Please design the top closure of a small air cylinder that opens and shuts a glue valve.

The cylinder's body is 38 x 26 mm with a 20 mm bore. Its flat top face, the datum, has an O-ring groove 23.8 mm across outside, and M3 threads at (±15, ±9). Air enters the bore through a 1.5 mm hole centred 4.5 mm below the face.

An M5 screw on the axis, locked by a nut and sealing washer on top, limits the piston's return. Normally the piston's top then stops 6.5 mm below the face. If someone backs the screw right out, the piston must still stop within 1 mm beyond that point, or the valve's rods leave their seals.

Air pressure is 6 bar at most, and the piston pushes up with 173 N. Volume: 300 a year.

The safe end stop has to work whatever the user does with the screw, so it is part of the cap. A 10 mm boss reaches 5.7 mm below the face and stops the piston 0.8 mm beyond its normal place. The M5 thread runs through cap and boss, which gives it 13.7 mm of length.

A spigot of 19.94 mm centres the cap in the bore. It is only 3 mm long, so it ends 0.75 mm above the air hole, and air flows round the narrower boss.

The flat flange, 38 x 26 x 8 mm, closes the O-ring groove. At 6 bar the sealed area gives 445 mm² × 0.6 = 267 N, or 67 N for each M3 screw. Their heads are sunk 3.2 mm.

The cap is milled from 6061 plate in two set-ups and anodised.

CAD program (CadQuery, mm):

```python
"""Air cap."""

import cadquery as cq

CLEARANCE = {3: 3.4, 4: 4.5, 5: 5.5, 6: 6.6}
COUNTERBORE = {3: 6, 4: 7.5, 5: 9.5, 6: 11}
VALVE_D = 26
AIR_W = 38
CAP_Z = 77
VALVE_TOP = 85
STROKE = 5
CYLINDER_D = 20
CYLINDER_FLOOR = 55
PISTON_Z = CYLINDER_FLOOR + STROKE
PISTON_H = 10.5
BACK_OFF = 0.8
CAP_SCREWS = [(x, y) for x in (-15, 15) for y in (-9, 9)]

CAP_STOP = PISTON_Z + PISTON_H + BACK_OFF


def make_air_cap():
    """Its boss stops the piston while the rods' heads still fill their seals, however far the screw is backed out. The top face of the cylinder's body lies at z = 77, and z points up."""
    underside = cq.Workplane("XY", origin=(0, 0, CAP_Z))
    return (
        underside.rect(AIR_W, VALVE_D)
        .extrude(VALVE_TOP - CAP_Z)
        .edges("|Z")
        .fillet(1)
        .union(underside.circle((CYLINDER_D - 0.06) / 2).extrude(-3))
        .union(underside.circle(10 / 2).extrude(CAP_STOP - CAP_Z))
        .faces(">Z")
        .workplane(origin=(0, 0, VALVE_TOP))
        .hole(5)
        .faces(">Z")
        .workplane(origin=(0, 0, VALVE_TOP))
        .pushPoints(CAP_SCREWS)
        .cboreHole(CLEARANCE[3], COUNTERBORE[3], 3.2)
    )


result = make_air_cap()
```
